In a block gripper, two jaws must open and close by the same amount. A rocker in the middle is tied to each jaw by a link, and that link is your part. It turns on two steel journals of 24.92 mm diameter, 410 mm apart, between faces that stand 16 mm apart. The rocker swings up to about 27 degrees.

If a layer jams against one jaw, the link passes on the other jaw's full 8.8 kN, as a push or a pull. Movement is slow, 35 mm/s, in clay dust. There are six in a machine, 36 a year.

The link sees a straight push or pull, so a flat bar with two eyes is enough. I laser-cut it from 15 mm S355, which leaves 0.5 mm on each side in the 16 mm space.

The holes are 25 mm, 0.08 over the journals, and 410 apart. The laser can't hold that play, as its cut in 15 mm plate strays and tapers by some tenths. So it cuts the holes at 23 mm, and they are then bored to 25 H8 before plating; the zinc takes only about 0.02 of the play. A 50 mm width leaves 12.5 mm of steel on each side of a hole: 8.8 kN/(25 × 15) = 23 MPa. The journal presses with about the same, 8.8 kN/(24.92 × 15) = 24 MPa, which is modest for slow, occasional swings without a separate bush. As a strut 410 mm long, it would buckle only at about 170 kN.

Rounded ends follow the eyes. Both ends are alike, so it can't be fitted wrongly. It is zinc-plated, since paint would rub off the sliding faces.

CAD program (build123d, mm):

```python
"""Jaw link."""

from build123d import *

def grid(xs, ys):
    return [(x, y) for x in xs for y in ys]


def row(count, pitch):
    return [(k - (count - 1) / 2) * pitch for k in range(count)]


LINK_PITCH = 410
LINK_W = 50
LINK_T = 15
LINK_PIN_D = 25


def holes(points, d):
    """Holes right through, along z."""
    with Locations(*points):
        Hole(d / 2)


def link(length, width, t, *patterns):
    with BuildPart() as piece:
        with BuildSketch():
            SlotOverall(length, width)
        extrude(amount=t / 2, both=True)
        for points, d in patterns:
            holes(points, d)
    return piece.part


result = link(LINK_PITCH + LINK_W, LINK_W, LINK_T, (grid(row(2, LINK_PITCH), [0]), LINK_PIN_D))
```
